- Closes the battery bay of a flameproof mine robot, and comes off for service. Yearly number: 40.
- Datum: the middle of the bay's opening, 372 wide and 166 front to back, in a flat steel flange. This lid's share of the flange's flat top is 438 × 232; other lids adjoin front and rear.
- A 3 mm seal cord lies in a 4 mm groove in the flange, on a middle line of 382 × 176. Outside the groove the joint must be at least 25 wide. The flange can take blind M8 threads there.
- Two handles of 4 mm plate, 220 long and 46 high, are welded on top, front to back, 69 to each side of the middle. Each has a hand slot of 90 × 24 at mid-length, its centre line 18 above the lid.
- Four feet of 4 × 20 mm stand on it, 172 to 192 out, 55 ahead of the middle and 65 behind it, with up to 35 kg.
- Proof pressure from below: 1 MPa.

At 1 MPa the area inside the seal lifts with 382 × 176 = 67 kN. Twelve M8 screws share it at 5.6 kN each: five along each long edge and one in the middle of each short edge, about 104 mm apart and 11.5 mm in from the rim.

The plate is S355, 437 × 231 mm, with nothing under that size allowed. While it lies central, that leaves 0.5 mm on each side to the limit of its share, and so a gap to the next lids, and 25.5 mm of joint outside the groove. Its 9 mm holes let it shift by 0.5 mm on the M8 screws, and one side then still has 25 mm. A plate of 436 × 230 mm would have 24.5 mm there, which is too little. The model below is the plate alone and lacks the two handles, which are pieces of their own.

Finished thickness is 8 mm. Taken as a strip held at its long screw rows, the bare plate would bend to about 495 MPa, beyond yield. The two handles run the short way and so act as ribs; with them it stays under 355. Each carries the plate from the middle to halfway between itself and the seal's short side, 130 mm wide, which bends it with 0.69 kN m. Cut through the hand slot, handle and plate together have a section modulus of 2400 mm³, so the handle's upper edge reaches about 290 MPa.

It is laser-cut from 10 mm plate and the handles are welded on. Only then is the underside faced by 2 mm and ground, because welding heat would spoil a joint face finished earlier.

CAD program (build123d, mm):

```python
"""Battery lid."""

from collections import namedtuple
from build123d import *

HULL_FRONT = -372
HULL_REAR = 521
FACING = 2  # what is milled off a flame path after welding
LID_T = 10 - FACING
BULKHEAD_Y = (-212, 20)  # equipment, battery and drive bays
LID_GAP = 1
LID_X = 218
LID_SCREW_IN = 11
LID_ENDS = [(a + LID_GAP, b - LID_GAP) for a, b in zip((HULL_FRONT, *BULKHEAD_Y), (*BULKHEAD_Y, HULL_REAR))]
LID_SCREWS_ACROSS, LID_RIBS, LID_RIB_PITCH, RIB_SCREW = (5, 5, 7), 5, 95, 16  # on the drive lid a screw stands so far to each side of each rib's end
SOCKET_THREAD = (32, 10)
LID_GLAND_X = (-104, -76, -48)
LID_GLAND_Y = -312
LID_SOCKET_AT = (40, -305)
PITCH = {2.5: 0.45, 3: 0.5, 4: 0.7, 5: 0.8, 6: 1, 8: 1.25, 10: 1.5, 16: 1.5, 20: 1.5, 22: 1.5, 32: 1.5}
CLEAR = {3: 3.4, 4: 4.5, 5: 5.5, 6: 6.6, 8: 9, 10: 11, 16: 17.5, 22: 24}
LID_PLAY = (CLEAR[8] - 8) / 2  # so far the lid can shift on its screws; its rim stands out by as much more, which keeps 25 of flame path
Z = Vector(0, 0, 1)
Drilling = namedtuple("Drilling", "at way d depth tap blind sink ream", defaults=(False, False, 0, False))


def tapped(at, way, size, depth, blind=True):
    return Drilling(Vector(at), way, size, depth, True, blind)


def section(*corners):
    """Half the section of a round piece, from corners (diameter, z) or (diameter, z, chamfer)."""
    spots, points = [Vector(c[0] / 2, 0, c[1]) for c in corners], []
    for k, c in enumerate(corners):
        beside = (spots[k - 1], spots[(k + 1) % len(spots)])
        points += [spots[k] + (p - spots[k]).normalized() * c[2] for p in beside] if len(c) > 2 else [spots[k]]
    return Face(Wire.make_polygon(points))


def hole_corners(h):
    """A blind thread has two more pitches of core hole under it, and the drill's point."""
    mouth = [(0, 0), (h.sink, 0), (h.d, (h.sink - h.d) / 2)] if h.sink else [(0, 0), (h.d, 0)]
    if not h.blind:
        return [*mouth, (h.d, h.depth), (0, h.depth)]
    core, end = core_size(h.d), h.depth + 2 * PITCH[h.d]
    return [*mouth, (h.d, h.depth), (core, h.depth), (core, end), (0, end + 0.3 * core)]


def core_size(size):
    return 6.8 if size == 8 else round(size - PITCH[size], 2)


def drill(holes):
    add([Plane(h.at, z_dir=h.way) * Solid.revolve(section(*hole_corners(h)), 360, Axis.Z) for h in holes], mode=Mode.SUBTRACT)


def lid_middle(k):
    return sum(LID_ENDS[k]) / 2


def lid_size(k, inset=0):
    return 2 * (LID_X - inset), LID_ENDS[k][1] - LID_ENDS[k][0] - 2 * inset


LID_RIBS_Y = [(k - (LID_RIBS - 1) / 2) * LID_RIB_PITCH for k in range(LID_RIBS)]


def lid_screws(k):
    (w, l), count = lid_size(k, LID_SCREW_IN), LID_SCREWS_ACROSS[k]
    rows = [y + s * RIB_SCREW for y in LID_RIBS_Y for s in (-1, 1)] if k == 2 else [0]
    return [*((w * (i / (count - 1) - 0.5), s * l / 2) for s in (-1, 1) for i in range(count)), *((s * w / 2, y) for s in (-1, 1) for y in rows)]


LID_ENTRIES = [*((x, LID_GLAND_Y, 16) for x in LID_GLAND_X), (*LID_SOCKET_AT, SOCKET_THREAD[0])]
LID_HOLES = [[tapped((x, y - lid_middle(0), LID_T), -Z, size, LID_T, False) for x, y, size in LID_ENTRIES], [], []]
k = 1

with BuildPart() as plate:
    with BuildSketch():
        RectangleRounded(*lid_size(k, -LID_PLAY), 8)  # no undersize allowed
        with Locations(*lid_screws(k)):
            Circle(CLEAR[8] / 2, mode=Mode.SUBTRACT)
    extrude(amount=LID_T)
    if LID_HOLES[k]:
        drill(LID_HOLES[k])

result = plate.part
```
